This shaft takes a belt drive from the back of a robot's arm to a bevel gear in its wrist. It turns inside one hollow shaft and around another shaft. Positions run forward from the front face of its rear bearing.

- Rear bearing, 35 × 55 × 10: −10 to 0 mm.
- Belt pulley, bore 35, 6 mm keyway: −40 to −10 mm. It must come off rearward with hand tools.
- Bevel gear, bore 35, 6 mm keyway: its hub starts at 748 mm and runs in the front bearing, centred at 754 mm. Another bearing fills the gear's bore from 767 mm.
- Outer shaft: bore 42 mm. An oil seal of 50 mm outside diameter sits at 711 to 718 mm.
- Inner shaft: up to 21 mm across, 20 mm at its front oil seal, which this shaft must house. Its 25 mm steady bearing, at 365 to 369 mm, needs a rubber seating. Its motor coupling, 42 mm across, reaches forward to −51 mm and comes off before the pulley.
- 10 N m, peaks of 25 N m, 3,000 rpm. Oil at the front, none at the belts.
- Yearly need: 1,000.

Two limits set the section: 42 mm around it, and a 25 mm bearing with a rubber ring inside it. Drawn C45 tube of 38 × 27 mm leaves 2 mm of running room outside and 1 mm for the ring.

Between bearing centres 759 mm apart, the bare tube whirls at (π/0.759)² × 5,120 × 0.0117 rad/s, about 9,800 rpm. The inner shaft rides on it at mid-length and adds up to 2.7 kg/m to its 4.4, which brings this down by √(4.4/7.1) to about 7,700 rpm, two and a half times its running speed.

Both ends are turned to 35 mm, so the 38 mm body forms the shoulders. At the rear, an M35 × 1.5 thread takes a nut that clamps pulley and bearing against the shoulder. The pulley seat is 34.99 mm, so the pulley slides off. The gear seat is 35.01 mm, for a press fit. The front mouth opens to 28 mm for the inner seal.

The keyseats leave only 1.5 mm of wall, and 1 mm where the front one just overlaps the seal's recess. Torsion there is low: about 5 MPa in the plain 35 × 27 section at 25 N m. The outer seal's track is hardened and ground.

The model, in build123d:

```python
"""A5 shaft. z runs forward; the brief's zero, the front face of the rear bearing, lies at z = -80."""

import math
from build123d import *

ARM_LENGTH = 1000
LEAD_IN = 0.5
LIGHT_PRESS = 0.01
FINE_PITCH = {10: 1, 16: 1.5, 20: 1.5, 22: 1.5, 35: 1.5}
THREAD_PITCH = {3: 0.5, 4: 0.7, 5: 0.8, 6: 1, 8: 1.25, 10: 1.5, 12: 1.75, 16: 2, 20: 2.5, 24: 3}
BEARING_WALL = -60
CROSS_AT = -264
PULLEY_LONG = 30
BEVEL_BACK = 39
BEVEL_HUB = 68
A5_BORE = 27
KEYS = {17: (5, 5, 3, 12), 24: (8, 7, 4, 28), 30: (6, 4, 2.5, 14), 32: (10, 8, 5, 40), 35: (6, 4, 2.5, 14), 50: (6, 4, 2.5, 14)}  # DIN 6885: width, height, depth and length


def on_x(x, way=1, y=0, z=0):
    return Plane((x, y, z), x_dir=(0, 0, -way), z_dir=(way, 0, 0))


def journal(d):
    """A k5 seat, js5 on small shafts."""
    return d + LIGHT_PRESS * (d > 17)


def outline(corners):
    """A sketch through corners (x, y) or (x, y, radius)."""
    with BuildSketch() as sketch:
        Polygon(*[c[:2] for c in corners], align=None)
        for x, y, radius in (c for c in corners if len(c) == 3 and c[2]):
            fillet(sketch.vertices().sort_by_distance((x, y, 0))[0], radius)
    return sketch.sketch


def pad(plane, sketch, height, draft=0, mode=Mode.ADD):
    faces = (plane * sketch).faces()
    add([Solid.extrude_taper(f, plane.z_dir * height, draft) if draft else Solid.extrude(f, plane.z_dir * height) for f in faces], mode=mode)


def cut(plane, sketch, height, draft=0):
    pad(plane, sketch, height, draft, Mode.SUBTRACT)


def round_body(plane, profile):
    """A profile of (radius, z) revolved about the plane's z."""
    section = Plane(plane.origin, x_dir=plane.x_dir, z_dir=-plane.y_dir) * outline(profile)
    return Solid.revolve(section.faces()[0], 360, Axis(plane.origin, plane.z_dir))


def revolved(profile, plane=Plane.XY, mode=Mode.ADD):
    add(round_body(plane, profile), mode=mode)


def pitch_of(size, fine=False):
    return (FINE_PITCH if fine else THREAD_PITCH)[size]


def steps(start, *lengths):
    """A turned contour of (diameter, z) from lengths (diameter, to z)."""
    return [point for (d, end), begin in zip(lengths, [start, *(z for _, z in lengths)]) for point in ((d, begin), (d, end))]


def broken(contour, side):
    """The contour with a lead-in on each square outside corner; side is 1 outside and -1 in a bore."""
    points = [(contour[0][0] - 9 * side, contour[0][1]), *contour, (contour[-1][0] - 9 * side, contour[-1][1])]
    out = []
    for (d0, z0), (d, z), (d1, z1) in zip(points, points[1:], points[2:]):
        rises, falls = z0 == z and d1 == d and side * (d - d0) > 1.5, z1 == z and d0 == d and side * (d - d1) > 1.5
        edge = d - 2 * side * LEAD_IN
        out += [(d, z)] if not d else [(edge, z), (d, z + LEAD_IN)] if rises else [(d, z - LEAD_IN), (edge, z)] if falls else [(d, z)]
    return out


def turned(outer, inner=None):
    bore = broken(inner, -1) if inner else [(0, outer[0][1]), (0, outer[-1][1])]
    revolved([(d / 2, z) for d, z in dict.fromkeys(broken(outer, 1) + bore[::-1])])


def grooved(d, start, end, rim=0):
    """rim: the diameter at which both its edges are broken."""
    flank = [(d / 2, 0), (rim / 2 - LEAD_IN, 0), (rim / 2 + LEAD_IN, 2 * LEAD_IN)] if rim else [(d / 2, 0), (d / 2 + 30, 0)]
    revolved([(r, start - out) for r, out in flank] + [(r, end + out) for r, out in flank[::-1]], mode=Mode.SUBTRACT)


def threaded(size, tip, shoulder, fine=False):
    """An outside thread, with its relief at the shoulder."""
    pitch = pitch_of(size, fine)
    grooved(size - 1.6 * pitch, *sorted((shoulder, shoulder + math.copysign(2 * pitch, tip - shoulder))))


def keyseat(plane, wide, long, depth):
    with BuildSketch() as slot:
        SlotOverall(long, wide)
    cut(plane.offset(1), slot.sketch, -depth - 1)


def keyseats(d, *places):
    wide, _, depth, long = KEYS[d]
    for z in places:
        keyseat(on_x(d / 2, 1, 0, z), wide, long, depth)


A5_PULLEY_AT = BEARING_WALL - PULLEY_LONG
PINION_AT = ARM_LENGTH + CROSS_AT
SLEEVE_KEY = 8
HUB_KEY = 60
A5_SHAFT_END = PINION_AT - BEVEL_BACK - 10

start, end = A5_PULLEY_AT - PULLEY_LONG - 9, A5_SHAFT_END
with BuildPart() as part:
    turned(steps(start, (35, start + 13), (35 - LIGHT_PRESS, A5_PULLEY_AT + 10), (38, PINION_AT - BEVEL_HUB), (journal(35), end)), steps(start, (A5_BORE, end - 5), (28, end)))
    threaded(35, start, start + 13, fine=True)
    keyseats(35, A5_PULLEY_AT - SLEEVE_KEY, PINION_AT - HUB_KEY)

result = part.part
```
